A radio's pointer slides along this rail, which also ties the tops of three plastic pulley posts together. Taking the left post as datum (x right, y rear) and the pulleys' upper ends as zero height, the others stand at (53.6, 0) and (55, 7.5); all three tips are 1.98 mm in diameter and end at 1.4 mm, and the spacing of the posts scatters by up to 0.26 mm. The pointer, 1.7 mm wide, is clipped round the rail from its left end, travels with its centre from x 7.3 to 49.3, and must be stopped at the right, where its tail passes 1.8 to 3.7 mm behind the posts' line. A cord pulls the left post to the right with 3.2 N, and 100,000 rails are wanted a year.

The rail is a flat ABS bar of 5 x 1.2 mm, 61.5 mm long, bonded on the post tips with its upper face flush with their ends. That leaves the pulleys 0.2 mm to turn. The posts have no shoulder under the rail, so a fixture must hold it flush until the adhesive has set, or it sinks onto the pulleys. Its section stays the same from the left end onward, so the pointer can be slid on there.

At the right the bar widens rearward to take the third post. The left edge of this wide part, at x 50.15, meets the pointer's tail when its centre is at 49.3, so it serves as the stop without another feature.

The right posts sit in 2.1 mm holes and locate the rail. The left one has a slot with 0.3 mm each way, more than the 0.26 mm of scatter, and adhesive then fixes it against the cord's pull. Only 0.65 mm of plastic remains behind that slot, which is the rail's weakest place. The piece is moulded flat and gated at the wide end, away from the pointer's track.

The part in FreeCAD (millimetres):

```python
"""Dial rail, in the radio's coordinates: the left post stands at x 112.7, y 34.5, and the pulleys' upper ends lie at z 32.6."""

import FreeCAD as App
import Part
from FreeCAD import Vector

SLOT_PLAY = 0.3  # each way, in the left post's slot
POINTER_RANGE = (120, 162)
DIAL_PULLEYS = [(112.7, 34.5), (166.3, 34.5), (167.7, 42)]
RAIL_Y = (31.2, 36.2)
RAIL_Z = (32.8, 34)

thickness = RAIL_Z[1] - RAIL_Z[0]
stop = POINTER_RANGE[1] + 0.85

outline = [(109.5, RAIL_Y[0]), (171, RAIL_Y[0]), (171, 44.7), (stop, 44.7), (stop, RAIL_Y[1]), (109.5, RAIL_Y[1])]
points = [Vector(x, y, RAIL_Z[0]) for x, y in outline]
rail = Part.Face(Part.makePolygon(points + points[:1])).extrude(Vector(0, 0, thickness))

corners = [e for e in rail.Edges if e.BoundBox.ZLength > thickness / 2 and e.CenterOfMass.y > 44.6]
rail = rail.makeFillet(1, corners)

radius = 2.1 / 2
holes = [Part.makeCylinder(radius, thickness, Vector(x, y, RAIL_Z[0])) for x, y in DIAL_PULLEYS[1:]]

x, y = DIAL_PULLEYS[0]
left, right = x - SLOT_PLAY, x + SLOT_PLAY
a = Vector(left, y - radius, RAIL_Z[0])
b = Vector(right, y - radius, RAIL_Z[0])
c = Vector(right, y + radius, RAIL_Z[0])
d = Vector(left, y + radius, RAIL_Z[0])
slot = Part.Wire([
    Part.LineSegment(a, b).toShape(),
    Part.Arc(b, Vector(right + radius, y, RAIL_Z[0]), c).toShape(),
    Part.LineSegment(c, d).toShape(),
    Part.Arc(d, Vector(left - radius, y, RAIL_Z[0]), a).toShape(),
])
holes.append(Part.Face(slot).extrude(Vector(0, 0, thickness)))

result = rail.cut(holes)
Part.show(result)
```
